This is the lower half of the body of a rack or tower UPS. Datum: middle of the front bottom edge; x right, y back, z up, in mm.

1. The upper half is 438 wide and 282 deep. Its walls end at z = 42.1 on the right and 44.6 on the left.
2. A power board rests at z = 8 on ten M3 supports at (x, y): (-30, 26), (-30, 124), (-30, 222), (202, 26), (202, 124), (202, 222), (76, 26), (96, 110), (86, 222), (18, 152).
3. Inner parts have M3 threads over the floor at (0, 8), (204, 8), (-44, 22), (-44, 204), (-212, 22), (-212, 204), (-175, 221.5), (-95, 221.5), (39.5, 251), and in both sides at y = 8, z = 35.5. No head may stand out.
4. The rear panel's outer face is at y = 281, with M3 threads at (x, z): (±205.5, 5.7), (-2.5, 5.7), (-213.3, 40).
5. M4 ear screws pass both sides at y = 17.5 and 43, z = 18.75.
6. The unit weighs 11 kg and stands on its floor or left side, indoors. It must bond to earth.
7. 20,000 a year.

The base must carry 11 kg, take flush screws and conduct to earth, so it is 1 mm DC01 steel, stamped, bent and powder coated. The faces that lap other sheets are masked and stay bare.

The walls are 41.9 mm high on the right and 44.4 mm on the left, which leaves 0.2 mm to the upper half. Along 210 mm of each wall the top edge turns in by 8 mm, because a bare 1 mm edge would bend when the case is gripped or stood on its side.

Countersinks for 4.8 mm heads are 0.7 mm deep and leave 0.3 mm of sheet under them. Ten 4.2 mm holes take clinched standoffs.

At the rear a 4 mm lip laps the panel from outside. It would be too narrow for M3 holes, so it widens into four rounded tabs. Corner reliefs and mitres keep the bends from tearing or meeting.

The model, in CadQuery:

```python
"""Base."""

import cadquery as cq

W, D, H = 438, 282, 86.5
MID = H / 2
T = 1  # all steel sheet; bends have an inside radius of T
BEND, RELIEF = 2 * T, 2.5 * T
SEAM, SEAM_GAP = 42, 0.1  # height of the seam on the right; the left one mirrors it about the middle
HEM, HEM_Y, HEM_L = 8, 162, 210  # flanges turned in along the seam
LIP, TAB, TAB_R = 4, 5.7, 4.4  # rear lip, and its screw tabs from the outside
TAB_XS, TAB_Z = (-205.5, -2.5, 205.5), 40
M3_CLEAR = 3.4
M4_CLEAR = 4.5
SUNK = 4.8
EAR_YS, EAR_ZS = (17.5, 43), (MID - 24.5, MID + 24.5)  # M4 for the ears of a 19 inch rack (EIA-310, 2U)
FRONT_Y, FRONT_XS, SIDE_Z = 8, (-204, 0, 204), 35.5
WALL_X, WALL_YS = -44, (22, 204)  # screws of the partition
TOP_SCREWS = [(x, FRONT_Y) for x in FRONT_XS] + [(WALL_X, y) for y in WALL_YS]
RAIL_SCREWS, STOP_FEET, FOOT_SCREW = [(-212, y) for y in WALL_YS], [(x, 221.5) for x in (-175, -95)], (39.5, 251)
FLOOR_SCREWS = TOP_SCREWS[1:] + RAIL_SCREWS + STOP_FEET + [FOOT_SCREW]
POSTS = [(x, y) for x in (-30, 202) for y in (26, 124, 222)] + [(76, 26), (96, 110), (86, 222), (18, 152)]
X, Y, Z = cq.Vector(1, 0, 0), cq.Vector(0, 1, 0), cq.Vector(0, 0, 1)


def flange(body, corner, out, up, width, height):
    """An edge flange with its reliefs; corner is the middle of the outside corner, from which height is measured."""
    section = cq.Plane(origin=corner, xDir=out, normal=out.cross(up))
    relief = (
        cq.Workplane(section)
        .moveTo(-RELIEF / 2, T / 2)
        .rect(RELIEF, T)
        .extrude((width + 3) / 2, both=True)
    )
    angle = (
        cq.Workplane(section)
        .moveTo(-3 * T, 0)
        .lineTo(-BEND, 0)
        .tangentArcPoint((0, BEND), relative=False)
        .lineTo(0, height)
        .lineTo(-T, height)
        .lineTo(-T, BEND)
        .tangentArcPoint((-BEND, T), relative=False)
        .lineTo(-3 * T, T)
        .close()
        .extrude(width / 2, both=True)
    )
    return body.cut(relief).union(angle)


def half_shell():
    """Floor, walls and rear lips."""
    shell = cq.Workplane("XY", origin=(0, (D - RELIEF) / 2, 0)).box(
        W - 2 * BEND, D - RELIEF, T, centered=(True, True, False)
    )
    for side, high in ((1, SEAM - SEAM_GAP), (-1, H - SEAM - SEAM_GAP)):
        outward, inward = X * side, X * -side
        shell = flange(shell, (side * W / 2, (D - RELIEF) / 2, 0), outward, Z, D - RELIEF, high)
        shell = flange(shell, (side * W / 2, HEM_Y, high), Z, inward, HEM_L, HEM)
        shell = flange(shell, (side * W / 2, D, (RELIEF + high) / 2), Y, inward, high - RELIEF, LIP)
    shell = flange(shell, (0, D, 0), Y, Z, W - 2 * RELIEF, LIP)

    # screw tabs
    tabs = (
        cq.Workplane("XZ", origin=(0, D, 0))
        .pushPoints([(x, 0) for x in TAB_XS])
        .slot2D(2 * TAB + 2 * TAB_R, 2 * TAB_R, 90)
        .extrude(T)
        .pushPoints([(-W / 2, TAB_Z)])
        .slot2D(2 * TAB + 2 * TAB_R, 2 * TAB_R)
        .extrude(T)
    )
    rear = cq.Workplane("XZ", origin=(0, D, MID)).rect(W - 2 * RELIEF, H - 2 * RELIEF).extrude(T)
    shell = shell.union(tabs.intersect(rear))

    # mitres
    for side in (-1, 1):
        mitre = (
            cq.Workplane("XZ", origin=(side * W / 2, D, 0))
            .transformed(rotate=(0, 0, -45 * side))
            .rect(4 * LIP, 0.5)
            .extrude(T)
        )
        shell = shell.cut(mitre)

    tab_holes = (
        cq.Workplane("XZ", origin=(0, D, 0))
        .pushPoints([(x, TAB) for x in TAB_XS] + [(TAB - W / 2, TAB_Z)])
        .circle(M3_CLEAR / 2)
        .extrude(T, both=True)
    )
    ear_holes = (
        cq.Workplane("YZ")
        .pushPoints([(y, EAR_ZS[0]) for y in EAR_YS])
        .circle(M4_CLEAR / 2)
        .extrude(W, both=True)
    )
    return shell.cut(tab_holes).cut(ear_holes)


def countersinks(body, plane, origin, points):
    return (
        body.copyWorkplane(cq.Workplane(plane, origin=origin))
        .pushPoints(points)
        .cskHole(M3_CLEAR, SUNK, 90, depth=T)
    )


base = half_shell()
base = countersinks(base, "YX", (0, 0, 0), [(y, x) for x, y in FLOOR_SCREWS])
base = countersinks(base, "ZY", (-W / 2, 0, 0), [(SIDE_Z, FRONT_Y)])
base = countersinks(base, "YZ", (W / 2, 0, 0), [(FRONT_Y, SIDE_Z)])
base = base.cut(cq.Workplane("XY").pushPoints(POSTS).circle(4.2 / 2).extrude(T, both=True))

result = base
```
